Two small drive wheels in a toy ball turn on one fixed axle, which this part provides. Distances run along the axle from the ball's middle plane, left positive.

- The wheels have 1.6 mm bores and run from 7.2 to 12.6 mm on each side.
- The plastic chassis holds the axle in two bosses with 1.52 mm bores. Their outer faces are at ±7.15.
- The left boss has a counterbore, 2.5 mm across, with its floor at 6.5. The axle goes in from the left and must stop there. It must not turn or foul the wheel.
- The right boss must not be damaged as the axle passes.
- Each tyre puts 0.57 N across the axle at 11 mm, and many times that for an instant in a fall.
- Wheels turn at 1,265 rpm, with a trace of grease, in dry rooms.
- Make 200,000 a year.

Stainless wire of 1.5 mm gives the wheels a smooth, rustproof journal with 0.1 mm of running play. The load is small: 0.57 N at 4.5 mm from the counterbore's floor is 2.6 N·mm, or 7.7 MPa in the wire. Ten times that in a fall is still only 77 MPa.

The axle needs a positive stop, and at this volume a collar upset from the wire is cheaper than turning away the rest. The collar is 2.4 mm across and 0.6 mm thick. It sits on the counterbore's floor and ends at 7.1, just below the boss face, so the wheel cannot rub on it.

A light straight knurl, 1.56 mm across, runs from 4.4 to 6.1. It bites into the left boss alone, because only the plain end passes through the right one. Its one task is to stop rotation. The wire is 24 mm long, with 0.3 mm chamfers that lead it into both bores.

CAD program (FreeCAD, mm):

```python
"""Axle. Its origin lies in the middle. The knurl follows the plain end in, so it cuts into the left boss alone."""

import FreeCAD as App
import Part
from FreeCAD import Vector

AXLE_D = 1.5
AXLE_L = 24
AXLE_POINT = 0.3
COLLAR_D, COLLAR_H, COLLAR_Y = 2.4, 0.6, 6.5  # the axle stops on its collar, which is sunk in the left boss and shut in by the wheel
AXLE_KNURL, AXLE_KNURL_D = (4.4, 6.1), 1.56  # a light knurl, which only keeps it from turning

axle = Part.makeCylinder(AXLE_D / 2, AXLE_L, Vector(0, 0, -AXLE_L / 2))
axle = axle.makeChamfer(AXLE_POINT, [e for e in axle.Edges if isinstance(e.Curve, Part.Circle)])
collar = Part.makeCylinder(COLLAR_D / 2, COLLAR_H, Vector(0, 0, COLLAR_Y))
knurl = Part.makeCylinder(AXLE_KNURL_D / 2, AXLE_KNURL[1] - AXLE_KNURL[0], Vector(0, 0, AXLE_KNURL[0]))

result = axle.fuse(collar).fuse(knurl).removeSplitter()
Part.show(result)
```
